Round a saw's lift cylinder sits a compression spring, 101 mm outside and 77 mm inside, which presses down with 4.7 kN and needs a seat at its lower end. The cylinder's rod ends in a 30 mm shoulder and an M20 stud, screwed into a rod eye whose flat top measures 36 x 29 mm; between eye and shoulder 13 mm of the stud is left for the seat. Coolant and chips reach it, the spring lengthens and shortens at every cut, and 300 are made a year.

The stud leaves exactly 13 mm, so I let the seat fill it and be clamped between shoulder and eye. It then needs no fastening of its own, and a 21 mm bore passes the stud.

The flange is 98 mm across and 8 mm thick and lies under almost the whole width of the 12 mm wire. Above it a 76 mm spigot, 5 mm high, centres the spring's 77 mm bore, which keeps the coils off the cylinder.

The spring presses near the rim, while the eye supports only the middle. Bending is therefore greatest beside the eye, where flange and spigot together are 13 mm thick. I work it out at under 20 MPa there, so free-cutting steel 11SMnPb30 is strong enough and quick to turn. The seat is drilled, turned and blackened.

The model, in CadQuery:

```python
"""Spring seat."""

import cadquery as cq

RAM_Z = (572, 855)
RAM_D = 75
EYE_L = 42
SPRING_D = 101
SPRING_Z = RAM_Z[0] + EYE_L + 8

seat = (
    cq.Workplane("XY", origin=(0, 0, SPRING_Z - 8))
    .circle((SPRING_D - 3) / 2)
    .extrude(8)
    .faces(">Z")
    .workplane()
    .circle((RAM_D + 1) / 2)
    .extrude(5)
    .faces(">Z")
    .workplane()
    .hole(21)
)

result = seat
```
